Holds down a 4.6 kg slide-in battery in an outdoor robot. Datum: the upper face of the cradle's feet on which this part stands, at the middle of four M5 studs (232 mm across × 60 mm along).
- Battery: 200 wide, 150 long, 92 high, centred on the datum, underside at 18. It slides in and out from the rear while this part stays in place.
- Ears on its rear end, 3 thick and 30 high, centred at 62. Their front faces are 72 behind the middle, and their holes 114 either side, for M5 screws driven from the rear.
- Foam pads above the battery, 12 thick when free, should work at 8.
- Shock: 135 N in any direction.
- One per robot, 100 a year. No room for a spanner behind the ears.

The battery must slide through, so this is a tunnel. It is folded from one piece of 2 mm 5052-H32, with feet on the cradle. It is 202 mm wide inside, 1 mm clear on each side.

The pads set the height: 18 + 92 + 8 puts the underside of the top at 118. They press from above and take up the battery's tolerance.

Fore and aft the ears hold it. At the rear edge each wall carries a lip, 30 mm high, that turns outward with its face 72 behind the middle, flat against the ear. With no room for a spanner, each lip has a 6.4 mm hole for an M5 clinch nut. The 135 N shock is then shared by two M5 screws. The lips are folded first, since the walls would be in the way later. The feet have 7 mm holes for the M5 studs.

CAD program (build123d, mm):

```python
"""Battery strap. A tunnel on the cradle's feet, with two lips at the rear that take the battery's ears."""

from math import atan2, degrees, dist
from build123d import *

SHEET = 2
BEND = 2
BATTERY = (200, 150, 92)
BATTERY_EAR, BATTERY_SCREW_X, BATTERY_SCREW_Z = (21, 30), 114, 44  # ears on the pack's rear face: wide, high
BATTERY_PLAY = 1
PAD_FITTED = 8
CRADLE, CRADLE_H, CRADLE_STUDS, LIP_W = (254, 130), 20, (232, 60), 22
STUD_FLANGE = 1.5
EAR_T = 3
CLINCH = {4: (5.4, 7.9, 2), 5: (6.4, 8.7, 2), 6: (8.7, 11, 4)}  # self-clinching nuts: shank, body, height
OVER_STUD = {d: d + STUD_FLANGE + 0.5 for d in (4, 5)}  # clears a weld stud's flange


def grid(pitch, x=0, y=0):
    """The corners of a hole pattern about (x, y); two holes if one pitch is 0."""
    return sorted({(x + a * pitch[0] / 2, y + b * pitch[1] / 2) for a in (-1, 1) for b in (-1, 1)})


def turn_at(a, b, c):
    """Degrees that a path turns at b, positive to the left."""
    return (degrees(atan2(c[1] - b[1], c[0] - b[0]) - atan2(b[1] - a[1], b[0] - a[0])) + 180) % 360 - 180


def offset_path(path, t):
    """An open path moved by t to its right."""
    normals = [((b[1] - a[1]) / dist(a, b), (a[0] - b[0]) / dist(a, b)) for a, b in zip(path, path[1:])]
    pairs = zip([normals[0], *normals], [*normals, normals[-1]])
    return [tuple(p[i] + t * (m[i] + n[i]) / (1 + m[0] * n[0] + m[1] * n[1]) for i in (0, 1)) for p, (m, n) in zip(path, pairs)]


def folded(path, radius=BEND):
    """Section of a bent sheet: one face follows the path, and the metal lies to its right."""
    other = offset_path(path, SHEET)
    with BuildSketch() as section:
        Polygon(*other, *path[::-1], align=None)
        for k in range(1, len(path) - 1):
            outer, inner = (path[k], other[k]) if turn_at(*path[k - 1:k + 2]) < 0 else (other[k], path[k])
            fillet(section.vertices().sort_by_distance((*outer, 0))[0], radius + SHEET)
            fillet(section.vertices().sort_by_distance((*inner, 0))[0], radius)
    return section.sketch


def top_hat(half, high):
    """The upper face of a sheet that stands on two feet."""
    return [(-CRADLE[0] / 2, SHEET), (-half, SHEET), (-half, high), (half, high), (half, SHEET), (CRADLE[0] / 2, SHEET)]


STRAP_INSIDE, LIP_Y = BATTERY[0] / 2 + BATTERY_PLAY, BATTERY[1] / 2 - EAR_T
STRAP_PATH = top_hat(STRAP_INSIDE + SHEET, CRADLE_H + BATTERY[2] + PAD_FITTED)
LIP_PATH, LIP_Z = [(STRAP_INSIDE, CRADLE[1] / 2), (STRAP_INSIDE, LIP_Y), (STRAP_INSIDE + LIP_W, LIP_Y)], CRADLE_H - SHEET + BATTERY_SCREW_Z

with BuildPart() as strap:
    extrude(Plane.XY.offset(LIP_Z) * folded(LIP_PATH), amount=BATTERY_EAR[1] / 2, both=True)
    with BuildSketch(Plane.XZ.offset(-LIP_Y)):
        with Locations((BATTERY_SCREW_X, LIP_Z)):
            Circle(CLINCH[5][0] / 2)
    extrude(amount=SHEET, mode=Mode.SUBTRACT)
    mirror(about=Plane.YZ)
    extrude(Plane.XZ * folded(STRAP_PATH), amount=CRADLE[1] / 2, both=True)
    with Locations(*grid(CRADLE_STUDS)):
        Hole(OVER_STUD[5] / 2)

result = strap.part
```
